Racks of up to 2,000 kg rest their flat underside on this part, the turning top of an AGV. The load's centre may lie 100 mm off the middle.

Datum: the turning axis. Beneath is a slewing ring with a flat rim 400 mm across and eight M10 threads on a 370 circle. Inside it a fixed ring, 290 across, stays still, and a camera looks up through it.

A 10 mm stiffening plate, 760 by 575 with a 400.1 bore, is welded underneath, round the ring. Eight 16 mm dowels on a 456 circle tie the two together.

The body below is 1,090 by 716 and sweeps a 1,140 circle. Lying lengthwise, the part must stay within the body; turning, within that circle. No screw may stand above the top face, and people handle its edges. Indoors, 120 a year.

A flat plate does this job: 12 mm S355, laser-cut, then milled and drilled once the stiffener is welded on.

- **Outline:** 1,050 by 620. The ends are arcs about the turning axis, so it never reaches past 525. Corners are rounded to 120.
- **Thickness:** 19.6 kN over 0.54 m² is 0.036 MPa. The plate overhangs the ring by 325. At the ring's edge the milled seat leaves 11 mm, so a strip bends to 0.036 × 325² / 2 / 20.2 = 94 MPa without the stiffener's help. An off-centre load raises that by up to two thirds, still far below 355.
- **Ring seat:** welding warps the plate, so a seat 400.1 across is milled 1 mm deep afterwards, in one set-up with the stiffener's bore.
- **Screws:** eight countersunk M10, heads 1 mm below the top, so no rack rests on them.
- **Centre:** a 294 bore runs 2 mm clear of the fixed ring.

Edges are broken 0.3 for hands.

The part in CadQuery (millimetres):

```python
"""Deck. The slewing ring's seat is milled in its underside after welding, in one set-up with the doubler's bore."""

import math
import cadquery as cq

DECK_L = 1050
DECK_W = 620
DECK_T = 12
DECK_CORNER = 120
DECK_BORE, DECK_PCD, DECK_SINK = 294, 370, 1
DECK_DOWEL, DECK_DOWEL_PCD = 16, 456
RING_PILOT_PLAY = 0.1  # of the doubler's bore on the slewing ring's rim
CLEAR = {3: 3.4, 4: 4.5, 5: 5.5, 6: 6.6, 8: 9, 10: 11, 12: 13.5}
SUNK_HEAD = {4: 8.96, 6: 13.44, 8: 17.92, 10: 22.4}
EDGE_BREAK = 0.3
SKIM = 1  # milled off the deck after welding, where the slewing ring bears
RING_RIM_D = 400
RING_PILOT = RING_RIM_D + RING_PILOT_PLAY


def deck_blank():
    r, y = DECK_L / 2, DECK_W / 2
    x = math.sqrt(r**2 - y**2)
    return (
        cq.Workplane("XY")
        .moveTo(-x, -y)
        .lineTo(x, -y)
        .threePointArc((r, 0), (x, y))
        .lineTo(-x, y)
        .threePointArc((-r, 0), (-x, -y))
        .close()
        .extrude(DECK_T)
        .edges("|Z")
        .fillet(DECK_CORNER)
        .faces(">Z")
        .workplane(origin=(0, 0, 0))
        .hole(DECK_BORE)
    )


deck = (
    deck_blank()
    .faces("|Z")
    .edges()
    .chamfer(EDGE_BREAK)
    .faces(">Z")
    .workplane(origin=(0, 0, 0))
    .polarArray(DECK_DOWEL_PCD / 2, 0, 360, 8)
    .hole(DECK_DOWEL)
    .cut(cq.Workplane("XY").circle(RING_PILOT / 2).extrude(SKIM))
    .faces(">Z")
    .workplane(origin=(0, 0, 0))
    .polarArray(DECK_PCD / 2, 0, 360, 8)
    .cskHole(CLEAR[10], SUNK_HEAD[10] + 2 * DECK_SINK, 90)
)

result = deck
```
